One jaw of a sorting grab needs its curved back wall, which scoops rubble and lets soil fall out. Sizes run from the jaw's hinge axis, outward and up, with the jaw open.

- It starts on top of a 60 mm cross tube centred at (79, 15).
- It ends on the upper edge of a flat lip at (254, −248); the lip leans 6° from upright, its lower end inward.
- Side plates stand 364 mm apart. Their back edge is an arc of 196 mm radius about (75, −140), which runs out at (268, −176) into a straight line to the lip's upper edge. The wall must stay inside that edge.
- Four lugs rise past the tube: 20 mm thick from 33 mm, and 15 mm thick from 133 mm, each side of the middle. Where the wall meets them, they are rounded to 40 mm radius about the tube's centre.
- Lumps up to 20 mm must fall through.
- A jammed jaw puts 21 kN on the lip, shared with the side plates.
- Abrasive, wet work; 150 a year.
- The shop's press brake makes straight bends only.

Rubble scrapes along this wall, so it is 6 mm wear steel of 450 HB. It is laser cut flat with all its openings, then folded.

Straight bends turn the curve into six facets: four bends of 18° and a last one of 9° that brings the end into line with the lip. The inside radius is 24 mm, four times the thickness, because hard plate cracks in tight bends. The corners stay about 5 mm inside the side plates' arc, which leaves a ledge for the weld. Below the last corner the ledge narrows to nothing at the lip, so that end is welded from inside the jaw.

Eighteen slots, 22 mm wide and about 47 mm long, pass the 20 mm lumps. They stand in staggered rows of four and three, 92 mm apart across the wall, so a full row still leaves 276 mm of the 364 mm width.

Four notches in the top edge fit round the lugs with 0.2 mm each side, so the wall can be welded to them as well as to the tube.

CAD program (CadQuery, mm):

```python
"""Driven skin. From the hinge axis x runs outward and y up; z, the way of UP, runs across the jaw from its middle."""

from math import cos, radians, sin
import cadquery as cq


def polar(radius, angle):
    return cq.Vector(radius * cos(radians(angle)), radius * sin(radians(angle)), 0)


UP = cq.Vector(0, 0, 1)
WELD_GAP = 0.2  # the weld beads are left undrawn
TUBE_AT = (79, 15)
TUBE_D = 60
EDGE, BLADE_TILT = (243, -354), 6
LIP_TO = 107
INNER_WIDTH = 364
SKIN_T, SKIN_NOTCH, SKIN_TOP, SKIN_FACET, SKIN_HEADINGS = 6, 26.5, 70, 58, (-15, -33, -51, -69, -87)
SKIN_RADII = [24] * len(SKIN_HEADINGS)
SLOT_L, SLOT_W, SLOT_PITCH = 47, 22, 92
SLOT_ROWS, FIRST_ROW_AT, ROW_PITCH = [4, 3, 4, 3, 4], 84, 48
SUPPORT_Y = 133
SUPPORT_T = 15
LEVER_T = 20
LONG_LEVER_Y = 33


def inward_of(corners):
    return [(b - a).normalized().cross(UP) for a, b in zip(corners, corners[1:])]


def bend_centres(corners, thickness, radii):
    inward = inward_of(corners)
    return [c + (m + n) * ((r + thickness) / (1 + m.dot(n))) for c, r, m, n in zip(corners[1:], radii, inward, inward[1:])]


def bent_line(corners, thickness, radii, depth):
    """Points of a line this deep under the sheet's outer face: its two ends and, between them, both ends of each bend."""
    inward = inward_of(corners)
    points = [corners[0] + inward[0] * depth]
    for c, r, m, n in zip(bend_centres(corners, thickness, radii), radii, inward, inward[1:]):
        points += [c - m * (r + thickness - depth), c - n * (r + thickness - depth)]
    return [*points, corners[-1] + inward[-1] * depth]


def trace(sketch, points):
    """Lines and tangent arcs by turns, from the first point, where the sketch stands, to the last."""
    for k, p in enumerate(points[1:]):
        if k % 2:
            sketch = sketch.tangentArcPoint((p.x, p.y), relative=False)
        else:
            sketch = sketch.lineTo(p.x, p.y)
    return sketch


def folded(corners, thickness, radii):
    """Section of a sheet whose outer face runs clockwise through the corners, with these inner radii."""
    outer = bent_line(corners, thickness, radii, 0)
    inner = bent_line(corners, thickness, radii, thickness)[::-1]
    section = trace(cq.Workplane("XY").moveTo(outer[0].x, outer[0].y), outer)
    return trace(section.lineTo(inner[0].x, inner[0].y), inner).close()


def on_lip(up):
    """A point on the lip's outer face, so far up from the jaw's cutting edge at EDGE."""
    return cq.Vector(*EDGE) + polar(up, 90 - BLADE_TILT)


def skin_corners():
    """Corners of the skin's outer face, from the top of the cross tube to the top of the lip."""
    corners = [cq.Vector(*TUBE_AT) + polar(TUBE_D / 2 + SKIN_T, 90 + SKIN_HEADINGS[0])]
    for k, heading in enumerate(SKIN_HEADINGS[:-1]):
        corners.append(corners[-1] + polar(SKIN_FACET if k else SKIN_TOP, heading))
    end, slope, outward = on_lip(LIP_TO), polar(1, SKIN_HEADINGS[-1]), polar(1, -BLADE_TILT)
    return [*corners, corners[-1] + slope * ((end - corners[-1]).dot(outward) / slope.dot(outward)), end]


def skin_notches(lever_y):
    """Middle and width of the notches for the hinge supports and levers."""
    return sorted((side * (y + t / 2), t + 2 * WELD_GAP) for side in (-1, 1) for y, t in ((SUPPORT_Y, SUPPORT_T), (lever_y, LEVER_T)))


def slot_rows():
    """How far each row lies along the flat, and the places of its slots across it."""
    return [(FIRST_ROW_AT + row * ROW_PITCH, [(k - (count - 1) / 2) * SLOT_PITCH for k in range(count)]) for row, count in enumerate(SLOT_ROWS)]


def bent_slot(middle_line, at):
    """A slot that is cut in the flat: after bending, each of its ends stands square to its own facet."""
    ends = [(at + way * SLOT_L / 2) / middle_line.Length() for way in (-1, 1)]
    wires = []
    for off in (-2 * SKIN_T, 2 * SKIN_T):
        a, b = (middle_line.positionAt(end) + UP.cross(middle_line.tangentAt(end)) * off for end in ends)
        plane = cq.Plane(origin=(a + b) * 0.5, xDir=b - a, normal=UP.cross(b - a))
        wires.append(cq.Workplane(plane).slot2D((b - a).Length, SLOT_W).val())
    return cq.Solid.makeLoft(wires)


lever_y = LONG_LEVER_Y

corners = skin_corners()
inward = inward_of(corners)
middle = bent_line(corners, SKIN_T, SKIN_RADII, SKIN_T / 2)
middle_line = trace(cq.Workplane("XY").moveTo(middle[0].x, middle[0].y), middle).wire().val()

piece = folded(corners, SKIN_T, SKIN_RADII).extrude(INNER_WIDTH / 2, both=True)
for at, places in slot_rows():
    slot = bent_slot(middle_line, at)
    for across in places:
        piece = piece.cut(slot.translate(cq.Vector(0, 0, across)))

notches = cq.Workplane(cq.Plane(origin=corners[0], xDir=polar(1, SKIN_HEADINGS[0]), normal=inward[0] * -1))
for across, width in skin_notches(lever_y):
    notches = notches.moveTo(0, across).rect(2 * SKIN_NOTCH, width)

result = piece.cut(notches.extrude(2 * SKIN_T, both=True))
```
